In a pneumatic gripper this piece turns the straight stroke of a rod into the swing of two jaws. Datum: the rod's axis, and the level of the two drive points with the jaws closed.

- Jaws: each has an open fork, 6.00 mm wide and ground hard, tilting from 2° one way to 20° the other. Drive points lie 2.5 mm to each side of the axis. About 4.7 mm of each lower prong touches, towards its outer edges.
- Load: up to 780 N down, shared by both forks, greased.
- Rod: end at 0.74 mm below the datum, 5.94 mm round with two flats 4.94 mm across; M3 x 8 countersunk screw from above.
- Slot: 11.97 mm between hard-anodised cheeks, which must not be rubbed.
- Two 4 mm inductive switches in one cheek, at -2 and +7 mm, sense this piece at the ends of its 4.96 mm stroke.
- The shop has no wire erosion or profile grinding. 1,000 a year.

A fork that tilts on a straight-moving piece needs a round contact, so each drive point is a lobe. Near the open end the contact pressure reaches about 1,000 MPa, which calls for hard steel. The round shape cannot be ground here after hardening. It is therefore milled in wear steel supplied at 450 HB, both lobes in one clamping, and hard chromed.

The lobes are cut to 5.94 mm, +0.01/−0.03. The chrome adds 0.03 mm, so they always enter the forks, with 0.02 to 0.06 mm of play. A waist joins them, and the ends are flat at 9 mm overall.

The bar is 11.6 mm wide, about 0.17 mm from each cheek after coating. Its end face is steel for the switches to sense.

A pocket of 6.2 x 5.2 mm underneath fits loosely over the rod's flats and only stops rotation. The countersunk screw does the centring.

CAD program (FreeCAD, mm):

```python
"""Crossbar."""

from math import cos, radians, sqrt, tan

import FreeCAD as App
import Part
from FreeCAD import Vector

CYLINDER_H = 20
FLOOR = 3.5
PISTON_FLOOR = 3.8
ROD_PILOT = 1.5
ROD_L = 25.5
ROD_SCREW_HOLE = 3.4
SINK_D, SINK_UNDER = 6.72, 0.1  # ISO 10642 M3 head, and how deep it lies
LOBE_D, LOBE_X = 5.94, 2.5  # the chrome adds 0.03
BAR_L, BAR_W, WAIST_R = 9, 11.6, 2  # clear of both cheeks
POCKET_L, POCKET_W, POCKET_R = 6.2, 5.2, 1.5  # keys the rod by its flats, and leaves the centring to the countersunk screw
PIVOT_X, PIVOT_H = 15.5, 16  # the jaw's pivot: from the rod's axis, and over the cylinder's top
CLOSED = -2
FORK_DROP = 3.5
PIVOT_Z = CYLINDER_H + PIVOT_H
LEVER = PIVOT_X - LOBE_X


def bar_height(angle):
    """Of the lobes' centres, with the jaws so many degrees outward of parallel."""
    return PIVOT_Z + LEVER * tan(radians(angle)) - FORK_DROP / cos(radians(angle))


BAR_Z = bar_height(CLOSED)
CUP_Z = FLOOR + PISTON_FLOOR
ROD_Z = CUP_Z - ROD_PILOT
BAR_SEAT = BAR_Z - ROD_Z - ROD_L  # the rod's end under the lobes' centres
WAIST = sqrt((LOBE_D / 2 + WAIST_R) ** 2 - LOBE_X**2) - WAIST_R  # half its thickness
BAR_SCREW_TOP = WAIST - SINK_UNDER


def bar_outline(waist_r=WAIST_R):
    """Two lobes with flat ends and a waist between them, in x and z."""
    centre = sqrt((LOBE_D / 2 + waist_r) ** 2 - LOBE_X**2)
    blend = waist_r / (waist_r + LOBE_D / 2)
    x, z = LOBE_X * blend, centre * (1 - blend)  # where lobe and waist touch
    end_x = BAR_L / 2
    end_z = sqrt((LOBE_D / 2) ** 2 - (end_x - LOBE_X) ** 2)

    def arc(*points):
        return Part.Arc(*[Vector(px, 0, pz) for px, pz in points]).toShape()

    def line(*points):
        return Part.LineSegment(*[Vector(px, 0, pz) for px, pz in points]).toShape()

    return Part.Face(Part.Wire([
        line((end_x, -end_z), (end_x, end_z)),
        arc((end_x, end_z), (LOBE_X, LOBE_D / 2), (x, z)),
        arc((x, z), (0, centre - waist_r), (-x, z)),
        arc((-x, z), (-LOBE_X, LOBE_D / 2), (-end_x, end_z)),
        line((-end_x, end_z), (-end_x, -end_z)),
        arc((-end_x, -end_z), (-LOBE_X, -LOBE_D / 2), (-x, -z)),
        arc((-x, -z), (0, waist_r - centre), (x, -z)),
        arc((x, -z), (LOBE_X, -LOBE_D / 2), (end_x, -end_z)),
    ]))


side = bar_outline().translated(Vector(0, -BAR_W / 2, 0))
bar = side.extrude(Vector(0, BAR_W, 0))

pocket = Part.makeBox(POCKET_L, POCKET_W, LOBE_D, Vector(-POCKET_L / 2, -POCKET_W / 2, -BAR_SEAT - LOBE_D))
corners = [e for e in pocket.Edges if e.BoundBox.ZLength > LOBE_D / 2]
bar = bar.cut(pocket.makeFillet(POCKET_R, corners))

bar = bar.cut(Part.makeCylinder(ROD_SCREW_HOLE / 2, 2 * LOBE_D, Vector(0, 0, -LOBE_D)))
sink_r = SINK_D / 2 + LOBE_D - BAR_SCREW_TOP  # at LOBE_D, clear above the lobes
sink_h = sink_r - ROD_SCREW_HOLE / 2
bar = bar.cut(Part.makeCone(ROD_SCREW_HOLE / 2, sink_r, sink_h, Vector(0, 0, LOBE_D - sink_h)))

result = bar
Part.show(result)
```
